- Removable cover over a service opening in the side of a machine's pedestal.
- Datum: the opening's centre. The opening is 534 wide and 222 high, in a flat sheet.
- Two M4 nuts in that sheet, 280 to each side and 124 up.
- Two hooks are fixed to the cover's back, 200 to each side, and drop over the opening's sill at 111 down. They carry its weight.
- The flat sheet reaches 375 to each side, 202 up and 198 down.
- No load but its own weight and handling. It is taken off by hand, so its edges must not cut.
- One per machine, 120 a year, in a workshop with metal dust.

With hooks below and screws above, the cover needs only two screws, and it hangs by itself while they go in. A flat sheet does the job: DC01, 1.5 mm, 590 x 278, about 1.9 kg, so one person lifts it off.

It laps the opening by 28 on every side. That covers the nuts, which lie 13 outside the opening, and leaves 15 from each screw to the panel's edge.

The outline and both 4.5 holes are laser cut. The holes give an M4 screw 0.5 of room, for the scatter of hooks and nuts. Corners have a 2 mm radius, and a chamfer mill breaks the outline, since the sheet is too large to tumble and hands hold it there. It is powder coated after the hooks are welded on.

The part in build123d (millimetres):

```python
"""Side panel."""

from build123d import *

CLEARANCE = {3: 3.4, 4: 4.5, 5: 5.5, 6: 6.6, 8: 9}  # ISO 273
SKIN = 1.5
SIDE_PANEL_W = 590
PANEL_H = 278
PANEL_SCREW = 15


def span(size, middle=0):
    return middle - size / 2, middle + size / 2


def holes(points, d):
    """Round holes in the open sketch."""
    with Locations(*points):
        Circle(d / 2, mode=Mode.SUBTRACT)


def panel_screws(width):
    return [(x, PANEL_H / 2 - PANEL_SCREW) for x in span(width - 2 * PANEL_SCREW)]


with BuildPart() as part:
    with BuildSketch():
        RectangleRounded(SIDE_PANEL_W, PANEL_H, 2)
        holes(panel_screws(SIDE_PANEL_W), CLEARANCE[4])
    extrude(amount=SKIN)

result = part.part
```
